Background: the rear of a small drone's camera cage stands on two flat posts. This part joins their feet to the arm plate, and the cage must come off from below.

What it has to meet:
- posts 2 mm thick, inner faces 18.8 mm apart, each held by an M1.6 x 6 screw from outside, 2 mm above the plate's top;
- arm plate 2 mm thick, with two M1.6 x 4 screws from below, 2 mm either side of the middle and in line with the post screws;
- a soft leg straddles the part near one end, with a gap 4.6 mm wide and 4.3 mm high above the plate;
- about 5 N in any direction in a hard landing;
- 1,500 pieces a year, at little cost.

Threads run two ways here, across the part and along it, so it is a small solid block. Square bar does that with the least work: 6061 aluminium, 4 mm square, sawn to 18.8 mm, then drilled and tapped in a jig and black anodised. Four millimetres puts the post screws on the bar's centreline, 2 mm above the plate, and leaves the soft leg 0.3 mm of play on each side.

The two plate screws have tapped holes right through, and get 2 mm of thread. The end holes are 4.6 mm deep for screws that reach in 4 mm. They stop 2 mm short of the cross holes, so the two pairs of screws cannot meet.

The part in build123d (millimetres):

```python
"""Tail bar. The origin is the bar's centre, 2 mm above the arm plate's top; x runs from post to post, z upward."""

from build123d import *

SIDES = (-1, 1)
M16 = 1.6
CAGE_X = 11.4
POST_T = 2.0
POST_X = CAGE_X - POST_T
TAIL_BAR, TAIL_SCREW_X, TAIL_THREAD_L = 4.0, 2.0, 4.6

with BuildPart() as bar:
    Box(2 * POST_X, TAIL_BAR, TAIL_BAR)
    with Locations(*[(s * TAIL_SCREW_X, 0) for s in SIDES]):
        Hole(M16 / 2)
    for s in SIDES:
        with Locations(Plane(origin=(s * POST_X, 0, 0), z_dir=(s, 0, 0))):
            Hole(M16 / 2, TAIL_THREAD_L)

result = bar.part
```
